Each bench in our driverless cart gets an emergency stop button overhead, facing down. I need its bracket; three per cart, 150 a year.

Datum is the middle of the roof bow's underside. The bow is a 25 mm square steel tube with 4 mm outer corner radii, running across the cart, drilled for two 4.8 mm tapping screws at 45 mm each side of the middle. The canopy's inner skin lies right on top of it, 25 mm above the datum. The button's centre goes 72 mm ahead of the bow's middle. It needs a 22.5 mm hole in a thin panel. Its barrel stands 38 mm up from the panel's lower face, and its head is 40 mm across.

Someone in a fright may hit it with 200 N. Keep the bracket within 30 mm below the bow, for headroom.

The barrel decides the shape. On a flat 2 mm plate under the bow it would reach 36 mm up, and the canopy is only 25 mm above. So the plate steps down 20 mm at 45° just ahead of the bow. The barrel then ends 9 mm below the canopy, and the bracket hangs 22 mm under the bow.

I fold it from 2 mm 5052-H32, with two bends. It is 112 mm wide, which puts each screw's centre 11 mm inside the edge.

The bow's flat underside ends where its front corner begins to round, 8.5 mm ahead of the screws, and the plate levers there. A 200 N blow acts 63.5 mm ahead of that line: 12.7 N·m. Over the full width that is 170 MPa, against a yield of about 190. It pulls each screw with about 750 N.

The panel runs 26 mm past the button's centre, which backs the whole head. Tumbling and powder coating take care of the edges near riders' heads, but not of the panel's two front corners. Left square, these could cut a scalp, so I round them to 10 mm in the blank.

CAD program (build123d, mm):

```python
"""Button bracket."""

import math
from build123d import *

CONSOLE_T = 2
BOW = (25, 25, 2)
RIDER_STOP = (-72, -20)  # a stop button over each bench: ahead of its bow, and below it
SIDES = (-1, 1)
Z = Vector(0, 0, 1)
CUT = Mode.SUBTRACT


def sin(a):
    return math.sin(math.radians(a))


def tan(a):
    return math.tan(math.radians(a))


def aim(at, z=Z, x=None):
    return Plane(origin=at, z_dir=z, x_dir=x).location


def rounded_path(corners, radii, closed):
    """Lines and arcs through the corners, each rounded by its radius."""
    spans = []
    for k, (p, r) in enumerate(zip(corners, radii)):
        if r:
            a, b = (corners[k - 1] - p).normalized(), (corners[(k + 1) % len(corners)] - p).normalized()
            half = a.get_angle(b) / 2
            spans.append((p + a * (r / tan(half)), p + (a + b).normalized() * (r / sin(half) - r), p + b * (r / tan(half))))
        else:
            spans.append((p, None, p))
    edges = []
    for k, (start, middle, end) in enumerate(spans):
        if middle is not None:
            edges.append(Edge.make_three_point_arc(start, middle, end))
        following = spans[(k + 1) % len(spans)][0]
        if (closed or k < len(spans) - 1) and (following - end).length > 1e-6:
            edges.append(Edge.make_line(end, following))
    return Wire(edges)


def outline(points):
    """A sketch through (x, y) or (x, y, corner radius)."""
    if sum(a[0] * b[1] - b[0] * a[1] for a, b in zip(points, [*points[1:], points[0]])) < 0:
        points = points[::-1]
    return Face(rounded_path([Vector(p[0], p[1]) for p in points], [p[2] if len(p) > 2 else 0 for p in points], True))


def folded(line, t, r=None):
    """The section of a sheet, t thick, folded along this middle line with the inside radius r."""
    r, p = r or t, [Vector(*q) for q in line]
    normals = [Z.cross(b - a).normalized() for a, b in zip(p, p[1:])]
    sides = []
    for side in SIDES:
        row = []
        for k, q in enumerate(p):
            a, b = normals[max(k - 1, 0)], normals[min(k, len(normals) - 1)]
            q, turn = q + (a + b) * (side * t / 2 / (1 + a.dot(b))), a.cross(b).Z
            row.append((q.X, q.Y, 0 if abs(turn) < 1e-9 else r if turn * side > 0 else r + t))
        sides.append(row)
    return sides[0] + sides[1][::-1]


def slab(sketch, low, high, plane=Plane.XY, mode=Mode.ADD):
    face = outline(sketch) if isinstance(sketch, list) else sketch
    extrude(plane.offset(low) * face, high - low, dir=plane.z_dir, mode=mode)


def pegs(d, spots, long, along=Z, mode=Mode.ADD):
    with Locations(*(aim(Vector(*p), along) for p in spots)):
        Cylinder(d / 2, long, align=(Align.CENTER, Align.CENTER, Align.MIN), mode=mode)


def holes(d, spots, deep, along=Z):
    pegs(d, spots, deep, along, CUT)


def at_height(spots, z):
    return [(x, y, z) for x, y in spots]


BUTTON_SCREWS = [(0, s * 45) for s in SIDES]

(x, z), t = RIDER_STOP, CONSOLE_T
with BuildPart() as part:
    slab(folded([(BOW[0] / 2, -t / 2), (-20, -t / 2), (-20 + z, z - t / 2), (x - 26, z - t / 2)], t), -56, 56, Plane.XZ)
    fillet(part.edges().filter_by(Axis.Z).group_by(Axis.X)[0], 10)  # the front corners, near riders' heads
    holes(5.5, at_height(BUTTON_SCREWS, -t), t)
    holes(22.5, [(x, 0, z - t)], t)

result = part.part
```
